A folding drone propeller has two blades, each turning on a bush between a hub and a top plate. Design the top plate; 1,800 a year are needed.

Datum: its underside, on the rotor's axis.
- The hub's centre block, 26 x 24 mm, meets the underside. Four M3 screws pass through on a 23 mm circle, at 45° to the blade line.
- Bushes of 9.97 mm diameter, with a 0.4 mm chamfer at the top, stand at x = ±30 and rise 2 mm above the datum. An M5 bolt through each clamps it down.
- Each blade pulls outward with 3,200 N at 4,700 rpm; hub and plate share it.
- On each blade's root lie a 0.5 mm friction washer and a wave washer, both 18 mm across. The friction washer's top is 0.1 mm below the datum, and the wave washer needs 0.8 mm of working height.
- A swollen blade root must not jam.
- Rain, dust and pesticide.

The plate is half of the blades' anchorage, so it must hold the bushes and not just cover them. I mill it from 6061-T6 flat bar in two set-ups: outline and underside pockets, then the top.

It is a slot shape, 82 x 22 mm and 4 mm thick. Each bush enters a 10 mm pocket, 2 mm deep, which leaves 2 mm under the bolt's head. Round it a 19 mm recess, 0.7 mm deep, completes the wave washer's 0.8 mm. Being 1 mm wider than the washers, it also lets the friction washer rise into it if the root swells.

The recess leaves 1.3 mm of pocket wall, and the bush's chamfer leaves 0.9 mm of that in contact. Half the pull gives 1,600 / (10 × 0.9) = 178 MPa, about two thirds of yield. That is why the pocket is deeper than the recess.

The width of 22 mm just holds the M3 heads. The centre has an 8 mm hole.

Bare 6061 would pit under wet pesticide beside steel screws, so the plate is anodised after milling. The pockets must measure 10 mm with the coat on, as the bushes have only 0.03 mm of play.

CAD program (build123d, mm):

```python
"""Propeller cap."""

from math import cos, radians, sin
from build123d import *

CUT = Mode.SUBTRACT
CLEAR = {2.5: 2.9, 3: 3.4, 4: 4.5, 5: 5.5}
SIDES = (1, -1)
PROP_SCREW_CIRCLE = 23
BLADE_PIVOT = 30
HUB_HALF = 12
CAP_T = 4
CAP_HOLE = 8
BLADE_PLAY = 0.1
BUSH_D = 10
BUSH_IN_CAP = 2
BLADE_SPRING = (10.5, 18, 0.8)
BLADE_PIVOTS = [(s * BLADE_PIVOT, 0) for s in SIDES]


def polar(r, angle):
    return r * cos(radians(angle)), r * sin(radians(angle))


def ring_of(d, count, start=0):
    return [polar(d / 2, start + 360 * i / count) for i in range(count)]


def holes(d, places, z0, z1):
    add([Solid.make_cylinder(d / 2, abs(z1 - z0), Plane((x, y, min(z0, z1)))) for x, y in places], mode=CUT)


PROP_SCREWS = ring_of(PROP_SCREW_CIRCLE, 4, 45)

with BuildPart() as p:
    with BuildSketch():
        SlotCenterToCenter(2 * BLADE_PIVOT, 2 * HUB_HALF - 2)
    extrude(amount=CAP_T)
    holes(CAP_HOLE, [(0, 0)], 0, CAP_T)
    holes(CLEAR[3], PROP_SCREWS, 0, CAP_T)
    holes(CLEAR[5], BLADE_PIVOTS, 0, CAP_T)
    holes(BUSH_D, BLADE_PIVOTS, 0, BUSH_IN_CAP)
    holes(BLADE_SPRING[1] + 1, BLADE_PIVOTS, 0, BLADE_SPRING[2] - BLADE_PLAY)

result = p.part
```
